The work table of a small mill slides left and right on a saddle 70 mm long, by at least 120 mm. It rides in a 60° dovetail way, 56 mm wide and 9 mm deep; the M6 feed screw's axis lies in the dovetail's lower face, which is the datum. A feed nut 14.1 mm wide rises 6 mm above that axis. At the right end a drive's nose, 19.9 mm wide and 8.5 mm above the axis, enters 30 mm and locates the drive. The nose's tip stops 24 mm right of the saddle's middle, the table's left end 12 mm left of it. On top go three T-slots, 25 mm apart, mouth 6 and inside 12 x 5 mm, for nuts 11 mm long that pull with up to 500 N. A ruler 115 x 5 x 0.9 mm is read from the front; an M2 screw holds it, 13.3 mm above the axis and 32.5 mm right of the table's middle. Two M4 screws hold the drive from above, 12.5 mm either side of the axis and 9.5 mm from the right end. Two M3 screws hold a plate on the left end, 13.5 mm either side of the axis and 4 mm above it. Chips are dry. 2,000 a year.

Slots, dovetail and screw channel all run lengthwise, so an extruded profile gives nearly the whole shape. Milling then makes the fits, and hard anodising the sliding faces.

Length follows from the stops: 200 - 30 - (24 + 12) = 134 mm of travel. The 70 mm width leaves 4 mm outside the outer slots.

Height is a stack. The channel over the nut is 7 mm high, the slots' floors lie at 11.5 mm and the top at 19 mm, so the middle web is 4.5 mm. Over the drive's nose a milled seat, 20 mm wide, thins it to 2 mm; that is the thinnest web, kept to the right end.

The slot lips are 2.5 mm thick. At 500 N a stud bends them with 250 N x 1.6 mm / 11.5 mm³ = 35 MPa, which 6063-T6 bears well. The outer slots' floors bear more: they overhang the dovetail's root, where they are 2.5 mm thick, and the outer lip pulls 6.6 mm outside it. If only the nut's 11 mm of length carried that, it would be 250 N x 6.6 mm / 11.5 mm³ = 143 MPa, still under the yield point of 170 MPa; the profile spreads it over more.

M4 threads for the drive stand in the solid ribs between slots. The ruler lies in a 0.9 mm bed, flush with the front.

The part in FreeCAD (millimetres):

```python
"""Table."""

import FreeCAD as App
import Part
from FreeCAD import Vector
from math import radians, tan

PITCH = {2: 0.4, 2.5: 0.45, 3: 0.5, 4: 0.7, 5: 0.8, 6: 1.0}  # ISO metric coarse
DRILL_POINT = 118
RUN_OUT = 3  # pitches drilled past a blind thread
DOVE_HALF = 28
DOVE_ANGLE = 60
DOVE_LAND = 0.5
DOVE_SLOPE = 1 / tan(radians(DOVE_ANGLE))
DOVE_DEPTH = {"X": 9, "Y": 8, "Z": 10}
PLATE_THREAD = 8
TABLE_L, TABLE_W, TABLE_H, TABLE_EDGE = 200, 70, 19, 0.5
SLOTS, SLOT_MOUTH, SLOT_W, SLOT_H, SLOT_LIP = (-25, 0, 25), 6, 12, 5, 2.5  # T-slots 12 x 6 x 5
TABLE_CHANNEL_W = 18
TABLE_CHANNEL_H = 7
TABLE_SEAT_H = 9.5
TABLE_PLATE_SCREWS = [(-13.5, 4), (13.5, 4)]
RULER_W = 5
RULER_X = -19.5
RULER_Z = 13.3
RULER_BED = 0.9
RULER_SCREW = 52
TONGUE_SCREW_Y, TONGUE_SCREW_IN, TONGUE_THREAD = 12.5, 9.5, 7.5
SPACER_L = 5
THRUST_W = 5
THRUST_AT = 38
THRUST_WEB = 4
WEB_AT = THRUST_AT + THRUST_W
COLLAR_AT = WEB_AT + THRUST_WEB + THRUST_W
COLLAR_L = 2.5
NOSE_W = 20
NOSE_RUN_OUT = 4.8
NOSE_END = COLLAR_AT + COLLAR_L + 0.5
BLOCK_T, Y_BLOCK_T = 20, 40
BLOCK_FACE = {"X": SPACER_L + BLOCK_T, "Y": SPACER_L + Y_BLOCK_T, "Z": SPACER_L + BLOCK_T}
DOWN = Vector(0, 0, -1)
RIGHT = Vector(1, 0, 0)
BACK = Vector(0, 1, 0)


def profile(points):
    """A closed polygon (y, z), extruded over the table's length."""
    corners = [Vector(-TABLE_L / 2, y, z) for y, z in points]
    return Part.Face(Part.makePolygon([*corners, corners[0]])).extrude(Vector(TABLE_L, 0, 0))


def mirrored(half):
    """A symmetric outline from its right half."""
    return [*half, *((-x, y) for x, y in reversed(half))]


def hole(body, place, direction, d, depth, flat=False):
    """The body with a hole drilled from place along direction."""
    drill = Part.makeCylinder(d / 2, depth, place, direction)
    if not flat:
        point = d / 2 / tan(radians(DRILL_POINT / 2))
        drill = drill.fuse(Part.makeCone(d / 2, 0, point, place + direction * depth, direction))
    return body.cut(drill)


def tapped(body, place, direction, m, depth):
    """The body with a blind thread at place."""
    body = hole(body, place, direction, m - PITCH[m], depth + RUN_OUT * PITCH[m])
    return hole(body, place, direction, m, depth, flat=True)


def dovetail(depth):
    """Right half of a rail, from its face (height 0) down to its root."""
    edge = DOVE_HALF - DOVE_LAND * DOVE_SLOPE
    return [(edge, 0), (edge, -DOVE_LAND), (DOVE_HALF - depth * DOVE_SLOPE, -depth)]


def t_slot(y, top):
    mouth, wide, lip, floor = SLOT_MOUTH / 2, SLOT_W / 2, top - SLOT_LIP, top - SLOT_LIP - SLOT_H
    return [(y + u, v) for u, v in mirrored([(mouth, top + 1), (mouth, lip), (wide, lip), (wide, floor)])]


def table_section():
    """The extruded profile without its T-slots; x across, y up from the dovetail's face."""
    edge, groove = TABLE_W / 2, RULER_W / 2 + 0.1
    half = [(TABLE_CHANNEL_W / 2 - 1, TABLE_CHANNEL_H), (TABLE_CHANNEL_W / 2, TABLE_CHANNEL_H - 1), (TABLE_CHANNEL_W / 2, 0), *((u, -v) for u, v in dovetail(DOVE_DEPTH["X"])),
            (edge - TABLE_EDGE, DOVE_DEPTH["X"]), (edge, DOVE_DEPTH["X"] + TABLE_EDGE), (edge, TABLE_H - TABLE_EDGE), (edge - TABLE_EDGE, TABLE_H)]
    front = [(-u, v) for u, v in reversed(half)]
    bed = [(-edge, RULER_Z + groove), (RULER_BED - edge, RULER_Z + groove), (RULER_BED - edge, RULER_Z - groove), (-edge, RULER_Z - groove)]
    return [*half, *front[:2], *bed, *front[2:]]


def table_seat():
    """The seat for the drive's nose."""
    reach = NOSE_END - BLOCK_FACE["X"] + NOSE_RUN_OUT
    seat = Part.makeBox(2 * reach, NOSE_W, TABLE_SEAT_H, Vector(TABLE_L / 2 - reach, -NOSE_W / 2, 0))
    upright = [e for e in seat.Edges if e.BoundBox.ZLength > TABLE_SEAT_H / 2]
    return seat.makeFillet(NOSE_RUN_OUT, upright)


table = profile(table_section())
for y in SLOTS:
    table = table.cut(profile(t_slot(y, TABLE_H)))
table = table.cut(table_seat())
for y in (-TONGUE_SCREW_Y, TONGUE_SCREW_Y):
    table = tapped(table, Vector(TABLE_L / 2 - TONGUE_SCREW_IN, y, TABLE_H), DOWN, 4, TONGUE_THREAD)
for y, z in TABLE_PLATE_SCREWS:
    table = tapped(table, Vector(-TABLE_L / 2, y, z), RIGHT, 3, PLATE_THREAD)
table = hole(table, Vector(RULER_X + RULER_SCREW, -TABLE_W / 2, RULER_Z), BACK, 2, TABLE_W / 2 + SLOTS[0], flat=True)

result = table.removeSplitter()
Part.show(result)
```
